The hollow shaft of a sewer robot's turning head is held lengthwise at its tail, where the end play has to be set by hand and must then stay put while the head turns back and forth. The shaft has an M39 × 1.5 thread there. A bronze bush with a flange of 52 mm lies in front, and a ring magnet of 48 mm outside diameter is glued on 15 mm behind that flange; two of these parts, locked against each other, share the space. The worst pull is 444 N, in dry gas. With two to a robot, 24 are needed a year.

Two equal nuts set the play and lock each other, so no tab washer or keyway has to weaken the thin shaft. Each is 7 mm high, and the pair takes 14 of the 15 mm.

The nut is turned from 303 bar to 50 mm, just inside the bush's flange, so nearly its whole face bears on bronze. It has nearly five turns of thread, far more than 444 N asks; the height serves the spanner.

Two flats 46 mm apart are milled on the rim. They are 19.6 mm long and leave 3.5 mm of metal over the thread. Two flats are enough, as the shaft can be turned to bring them round to a thin open spanner. The turned edges are chamfered by 0.3 mm, but the flats cut through that chamfer and alone would leave four sharp edges, each 18 mm long, where they meet the two faces. These are chamfered by 0.3 mm too after milling, so that no burr scores the flange.

The model, in FreeCAD:

```python
"""Rear nut."""

import FreeCAD as App
import Part
from FreeCAD import Vector

SHAFT_THREAD = 39
NUT = (50, 7)


def make_ring(bore_d, outside, length, edge):
    """A ring with its four edges chamfered."""
    ring = Part.makeCylinder(outside / 2, length).cut(Part.makeCylinder(bore_d / 2, length))
    return ring.makeChamfer(edge, [e for e in ring.Edges if isinstance(e.Curve, Part.Circle)])


def rear_nut_blank():
    return make_ring(SHAFT_THREAD, *NUT, 0.3)  # M39 x 1.5


flats = Part.makeBox(46, 2 * NUT[0], NUT[1], Vector(-23, -NUT[0], 0))  # spanner flats 46
along_y = [e for e in flats.Edges if e.BoundBox.YLength > NUT[0]]
flats = flats.makeChamfer(0.3, along_y)  # like the turned edges, so that no burr scores the bush

nut = rear_nut_blank().common(flats)

result = nut
Part.show(result)
```
